The arm controller of a field robot, 18.5 kg with its pendant, hangs on the left of the body between the wheels. Two equal brackets carry it, 340 mm apart along the robot.

Seen from behind, x is outward from the robot's middle, z up from the ground.
- Body wall: 3 mm sheet, upright face at x 210 from z 450 up. It has 9 mm holes at z 490 and 560 for each bracket. Only its inside is free for screw heads. A rail juts out above z 585.
- Controller: base at z 262, from x 251 to 519. M8 threads in its base at x 300 and 480 for each bracket.

Allow shocks of 3 g on rough ground. Stay inside the controller's outer wall. Four a year, splashed with mud.

Since screw heads fit only inside the body, the bracket itself must hold the threads. That asks for thick material: 8 mm S355, with M8 tapped straight into the upright leg.

One flat strip, 50 mm wide, bent once to an L at a 15 mm radius, does the rest. The leg rises from z 254 to 580, just under the rail; the foot reaches out to x 510, with two 9 mm holes for screws into the controller's base.

At 3 g each bracket carries 272 N about 0.184 m out, or 50 N m. At the lower tapped hole 42 mm of width is left: 50 N m / 0.45 cm³ = 111 MPa. The upper screws see about 710 N of pull.

The trade-off is spring: the plain L sags by about 1.7 mm under the standing load. A welded rib would stop that, but the controller doesn't mind. Powder coated.

The model, in CadQuery:

```python
"""Cradle: one of the two brackets. It hangs on the robot's left, where x is negative here: the brief's x 210 is -210. z is from the ground, and y 0 is the middle of the strip. The tub is the robot's body."""

import math
import cadquery as cq

CLEAR = {3: 3.4, 4: 4.5, 5: 5.5, 6: 6.6, 8: 9, 10: 11, 12: 13.5}


def tan(degrees):
    return math.tan(math.radians(degrees))


TUB_Z = 272
TUB_HALF = 162.5
LEAN = 15
KNEE_Z = 450
CONTROLLER_AT = (-385, 105, 262)
CRADLE_T = 8
CRADLE_W = 50
CRADLE_BOLT_ZS = (490, 560)
CRADLE_FEET = (-300, -480)
BEND_R = 15


def tub_x(z):
    """Half the width of the tub's sloping sides."""
    return TUB_HALF + (z - TUB_Z) * tan(LEAN)


TUB_SIDE = tub_x(KNEE_Z)

low = CONTROLLER_AT[2] - CRADLE_T
end = CRADLE_FEET[1] - 30
top = CRADLE_BOLT_ZS[1] + 20
inner = (-TUB_SIDE - CRADLE_T, low + CRADLE_T)

cradle = (
    cq.Workplane("XZ")
    .polyline([
        (end, low),
        (-TUB_SIDE, low),
        (-TUB_SIDE, top),
        (inner[0], top),
        inner,
        (end, inner[1]),
    ])
    .close()
    .extrude(CRADLE_W / 2, both=True)
)

# the bend
cradle = cradle.edges("|Y and >X and <Z").fillet(BEND_R + CRADLE_T)
cradle = cradle.edges(cq.selectors.NearestToPointSelector((inner[0], 0, inner[1]))).fillet(BEND_R)

# bolts into the tub's side
cradle = (
    cradle.copyWorkplane(cq.Workplane("YZ", origin=(-TUB_SIDE, 0, 0)))
    .pushPoints([(0, z) for z in CRADLE_BOLT_ZS])
    .hole(8, CRADLE_T)
)

# bolts through the foot
cradle = (
    cradle.copyWorkplane(cq.Workplane("XY", origin=(0, 0, low + CRADLE_T)))
    .pushPoints([(x, 0) for x in CRADLE_FEET])
    .hole(CLEAR[8], CRADLE_T)
)

result = cradle
```
